- Gives lift inside a flooded pool cleaning robot, so that it is light enough to climb walls. At least 4 N net from each piece.
- Two identical pieces a robot, one in front and one at the rear: 40,000 a year.
- Datum: the flat floor that it stands on. Two posts, 7 mm in diameter and 160 mm apart, rise 12 mm from it. Each has a hole for a 3.5 mm screw; washers 12 mm across are in stock.
- Free room: 230 x 40 mm in plan, with well-rounded corners, and 78 mm high.
- Works 2.5 m down in chlorinated water, for years, and must not soak it up.
- Goes in from above and is fastened from above.

Lift comes from volume, so the piece fills its room: 220 x 34 x 77 mm, with corners of 16 mm. After draft and holes 0.51 litres remain. That lifts 5.0 N; at 50 g a litre the foam itself weighs 0.25 N, which leaves about 4.8 N.

It is closed-cell foam, expanded in a shut mould. That gives a finished block with its holes in one step. The sides taper by 1 degree and the top edges are round, so it leaves the mould easily.

Each post enters a 7.2 mm hole from below, which locates the block. Above the post the hole widens to 13 mm and lets the 12 mm washer down. The washer lies on the post and on the foam's step at the same height, so the screw tightens against the post and cannot crush the foam.

Shrinkage of the foam at 0.25 bar is still to be tested.

The model, in build123d:

```python
"""Float."""

import math
from build123d import *

CUT = Mode.SUBTRACT
UP = (0, 0, 1)
DOWN = (0, 0, -1)
FROM_FRONT = Plane.XZ
DRAFT = 1
FINE = 0.6
LEAN = math.tan(math.radians(FINE))
BOSS = 7
BAND_Z, BAND_WALL = 92, 3
BAND_FLOOR, SEAT_Z = BAND_Z + BAND_WALL, 107  # heights in the whole robot: the floor under the float, and the tops of the two posts
FLOAT = (220, 34, 77)
FLOAT_X = 80


def both(x, *rest):
    """A place and its twin on the other side."""
    return [(x, *rest), (-x, *rest)]


def turned(profile, at=(0, 0, 0), way=UP, radii=None):
    """A body of revolution from (radius, height) corners, which may be rounded, standing at a point along a direction."""
    section = FROM_FRONT * outline(profile, r=radii) if radii else Face(Wire.make_polygon([(r, 0, h) for r, h in profile]))
    return Solid.revolve(section, 360, Axis.Z).moved(Plane(origin=at, z_dir=way).location)


def rod(at, way, length, d, d_end=None):
    return turned([(0, 0), (d / 2, 0), ((d_end or d) / 2, length), (0, length)], at, way)


def post(tip, way, length, d=BOSS):
    """A drafted boss or core pin, from its tip toward its root."""
    return rod(tip, way, length, d, d + 2 * LEAN * length)


def outline(corners, grow=0, r=0):
    """A flat face through corners, grown outward, with corners of one radius or each its own."""
    area = sum(a[0] * b[1] - b[0] * a[1] for a, b in zip(corners, [*corners[1:], corners[0]]))
    moved, radii, edges = [], [], []
    for k, here in enumerate(corners):
        a, b = (Vector(here) - Vector(corners[k - 1])).normalized(), (Vector(corners[(k + 1) % len(corners)]) - Vector(here)).normalized()
        out = (a + b).cross(Vector(0, 0, math.copysign(1, area))) / (1 + a.dot(b))
        radius = r[k] if isinstance(r, (list, tuple)) else r
        radius = max(radius + math.copysign(1, a.cross(b).Z * area) * grow, 0.3) if radius else 0
        corner, half = Vector(here) + out * grow, math.radians(a.get_angle(b)) / 2
        reach = radius * math.tan(half)
        moved.append((corner - a * reach, corner + (b - a).normalized() * radius * (1 / math.cos(half) - 1), corner + b * reach))
        radii.append(radius)
    for k, (arc, radius) in enumerate(zip(moved, radii)):
        edges += [Edge.make_three_point_arc(*arc)] if radius else []
        edges.append(Edge.make_line(arc[2], moved[(k + 1) % len(moved)][0]))
    return Face(Wire(edges))


seat = SEAT_Z - BAND_FLOOR
with BuildPart() as foam:
    with BuildSketch():
        RectangleRounded(*FLOAT[:2], 16)
    extrude(amount=FLOAT[2], taper=DRAFT)
    fillet(foam.edges().group_by(Axis.Z)[-1], 3)
    add([hole for at in both(FLOAT_X, 0, seat) for hole in (post(at, UP, FLOAT[2], 13), post(at, DOWN, seat, BOSS + 0.2))], mode=CUT)

result = foam.part
```
